Children will handle this battery pack, so its lid must open only with a tool. All sizes are in mm from the centre of the pack's underside, with y along the pack and z up.

- The lid completes the pack's outside above z 22. The top is flat at z 28 and 36 wide, and the sides slope out toward 52 at z 14.
- The opening runs from y -50 to 31, but only to y 24 in the middle. Beyond it the housing has a roof 1.8 thick.
- At the end near y -50 the housing has an outward peg at z 24.6. It runs from y -48.1 to -49.3 and tapers from 3.8 x 1.1 to 3.45 x 0.75. The lid closes onto it by sliding toward +y, with 4 of stroke.
- Bars inside the housing rise to z 26.1.
- At x 0, y 0 a post ends at z 17, between two cells that leave 5.6. A 2.2 x 19 screw comes up through it, its head at z 4.7.
- UL 94 V-0; 20,000 a year.

Three points hold the lid. At the far end a tongue 7 wide and 1.2 thick slides 3 mm under the housing's roof. At the near end a latch leg comes down to z 22.8, with a slot that slips over the peg. In the middle a boss meets the post, and the screw from below stops the lid from sliding back. Without that screw a thumb could open it.

The boss is 4.8 across at its root, so it passes between the cells. It ends at z 17, level with the post, so it can slide into place. Its pilot hole is blind, and the screw enters it by 6.7 mm, about 4.9 of that with full thread and the rest with its point.

The wall is 1.8, which puts the inside at z 26.2, just above the bars. A gap of 0.1 lets the lid slide. At the far seam it widens to 0.3 at the top, as both edges lean 1° for draft. An arrow 0.3 deep on top points the way it opens.

V-0 ABS meets the flame rating. The lid is moulded with its parting at the lower edge, and one slide draws the latch's slot. The tongue's root runs out flush with the lid's edge above it, at y 23.8. If it stopped at y 23.5, a slit 0.1 high and 0.3 deep would be left over the tongue, and the mould can't form that.

The model, in CadQuery:

```python
"""Pack lid."""

import math
import cadquery as cq

TAPPING_PILOT = 1.7
PACK_W, PACK_FLAT, PACK_H, PACK_L, PACK_R, PACK_BEVEL = 52, 36, 28, 100, 2, 1.2
WALL, RIB, SEAM, DRAFT = 1.8, 1.2, 0.1, 1
PACK_MID = PACK_H / 2
LID_Z, LID_END, LID_BULGE, LID_BULGE_W, LID_BULGE_ROOT = 22, 31, 24, 10, 26
LATCH_W, LATCH_TIP_W, LATCH_Z, LATCH_SLOT_W, LATCH_SLOT_H, LATCH_SLOT_Z = 11, 6.5, 22.8, 4, 1.3, 24.6
THUMB_W, THUMB_L, THUMB_Y, THUMB_DEPTH = 7, 4, 21, 0.3
LID_TONGUE_W = 7
LID_TONGUE_L = 3
POST_Z = 17
BOSS_D = 4.6


def tan(degrees):
    return math.tan(math.radians(degrees))


def block(x, y, z):
    """A box between the limits x, y and z."""
    return cq.Workplane("XY").box(x[1] - x[0], y[1] - y[0], z[1] - z[0], centered=False).translate((x[0], y[0], z[0]))


def peg(at, way, d, length, draft):
    """A cone that narrows by its draft."""
    return cq.Workplane(obj=cq.Solid.makeCone(d / 2, d / 2 - length * tan(draft), length, cq.Vector(*at), cq.Vector(*way)))


def mirrored(half):
    """The corners of an outline that is symmetric about its second axis, counter-clockwise."""
    return [*half, *[(-u, v) for u, v in reversed(half)]]


def pack_bar(inset=0):
    """The pack's section along y, longer than the pack."""
    section = (
        cq.Workplane("XZ", origin=(0, PACK_L, 0))
        .polyline(mirrored([(PACK_FLAT / 2, 0), (PACK_W / 2, PACK_MID), (PACK_FLAT / 2, PACK_H)]))
        .close()
    )
    if inset:
        section = section.offset2D(-inset, "intersection")
    return section.extrude(2 * PACK_L).edges("|Y").fillet(max(PACK_R - inset, 0.6))


def pack_form():
    """The outside of the closed pack."""
    lean = (PACK_MID + 1) * tan(DRAFT)
    ends = (
        cq.Workplane("YZ", origin=(-PACK_W, 0, 0))
        .polyline(mirrored([(PACK_L / 2 - lean, -1), (PACK_L / 2, PACK_MID), (PACK_L / 2 - lean, PACK_H + 1)]))
        .close()
        .extrude(2 * PACK_W)
    )
    return (
        pack_bar()
        .intersect(ends)
        .edges()
        .filter(lambda e: abs(e.Center().y) > PACK_L / 2 - 1 and e.Length() < PACK_FLAT)
        .chamfer(PACK_BEVEL)
    )


def lid_zone(play):
    """All that lies above the lid's lower edge, up to its curved seam."""
    outline = mirrored([
        (PACK_W, -PACK_L),
        (PACK_W, LID_END - play),
        (LID_BULGE_ROOT / 2 + play, LID_END - play),
        (LID_BULGE_W / 2 + play, LID_BULGE - play),
    ])
    plan = cq.Sketch().polygon([*outline, outline[0]]).vertices("not (<X or >X)").fillet(2 * PACK_R)
    return (
        cq.Workplane("XY", origin=(0, 0, LID_Z + play))
        .placeSketch(plan)
        .extrude(PACK_H - LID_Z + 1, taper=DRAFT)
    )


ceiling = PACK_H - WALL
form = pack_form()
zone = lid_zone(SEAM)

latch = (
    cq.Workplane("XZ", origin=(0, -PACK_L / 2 + WALL, 0))
    .polyline(mirrored([(LATCH_TIP_W / 2, LATCH_Z), (LATCH_W / 2, ceiling + SEAM)]))
    .close()
    .extrude(PACK_R + WALL)
    .intersect(form)
)
latch_slot = (
    cq.Workplane("XZ", origin=(0, -PACK_L / 2 + WALL + 0.5, LATCH_SLOT_Z))
    .slot2D(LATCH_SLOT_W, LATCH_SLOT_H)
    .extrude(2 * WALL)
)

# The tongue's root ends flush with the lid's edge, so that no slit is left over the tongue
tongue_root = block(
    (-LID_TONGUE_W / 2, LID_TONGUE_W / 2),
    (LID_BULGE - LID_TONGUE_L, LID_BULGE),
    (ceiling - RIB, ceiling + 0.5),
).intersect(zone)
lid_tongue = (
    block(
        (-LID_TONGUE_W / 2, LID_TONGUE_W / 2),
        (LID_BULGE - LID_TONGUE_L, LID_BULGE + LID_TONGUE_L),
        (ceiling - SEAM - RIB, ceiling - SEAM),
    )
    .edges(">Y and >Z")
    .chamfer(RIB / 2)
)

# A screw from below holds the lid shut, so that it opens only with a tool
boss = peg((0, 0, ceiling + 0.5), (0, 0, -1), BOSS_D + 0.2, ceiling + 0.5 - POST_Z, DRAFT / 2)
pilot = peg((0, 0, POST_Z), (0, 0, 1), TAPPING_PILOT + 0.05, ceiling - POST_Z, DRAFT / 2)

thumb = (
    cq.Workplane("XY", origin=(0, 0, PACK_H))
    .polyline([(0, THUMB_Y - THUMB_L), (THUMB_W / 2, THUMB_Y), (-THUMB_W / 2, THUMB_Y)])
    .close()
    .extrude(-THUMB_DEPTH)
)

result = (
    form.intersect(zone)
    .cut(pack_bar(WALL))
    .union(latch)
    .cut(latch_slot)
    .union(tongue_root)
    .union(lid_tongue)
    .union(boss)
    .cut(pilot)
    .cut(thumb)
)
```
